- Stands between a warm power board and a control board, and keeps radiant heat and rising air off the latter.
- Datum: middle of the boards, both 46 × 72 mm. Power board 30 mm away on one side, control board 8 mm on the other.
- Held between spacers with M3 studs at (±18.5, ±24).
- Housing at this depth: about 49 × 78 mm inside, with round bosses of 4.8 mm radius at (±25, 41) and (±25, −38.6).
- A flat cable 17.8 mm wide passes along the wall at x 23.3 to 24.3, centred on y −8.
- Air in the housing may pass 90 °C.
- 5,000 a year.

A bright metal face throws back most of the radiant heat, so I use aluminium and leave it bare. It carries only itself between four spacers, and 0.5 mm of 5052-H32 stays flat across them.

The outline covers the boards, 46 × 72 mm. Square corners would run into the housing's bosses: the corner at (23, −36) is 3.3 mm from a boss centre, inside its 4.8 mm radius. Cutting the corners by 5 mm leaves 2 mm of air there.

A notch 3 mm deep and 22 mm long lets the flat cable pass without rubbing on a sheared edge. The four holes are 3.2 mm for the studs. Holes and outline come from one die stroke, and tumbling takes off the burr, which could otherwise cut the cable.

The model, in CadQuery:

```python
"""Heat shield. The boards' outline, notched where the power ribbon passes."""

import cadquery as cq

BOARD_SCREW = (18.5, 24)
BOARD_W = 46
BOARD_H = 72
BOARD_CORNER = 5
BOARD_HOLE = 3.2
SCREEN_T = 0.5
RIBBON_NOTCH = (3, 22)
POWER_LINK = (17.5, -8, 90)


def board_section(thickness):
    return (
        cq.Workplane("XY")
        .box(BOARD_W, BOARD_H, thickness, centered=(True, True, False))
        .edges("|Z")
        .chamfer(BOARD_CORNER)
        .faces(">Z")
        .workplane()
        .rect(2 * BOARD_SCREW[0], 2 * BOARD_SCREW[1], forConstruction=True)
        .vertices()
        .hole(BOARD_HOLE)
    )


ribbon_notch = (
    cq.Workplane("XY")
    .box(2 * RIBBON_NOTCH[0], RIBBON_NOTCH[1], 4 * SCREEN_T)
    .edges("|Z")
    .fillet(2)
    .translate((BOARD_W / 2, POWER_LINK[1], 0))
)

result = board_section(SCREEN_T).cut(ribbon_notch)
```
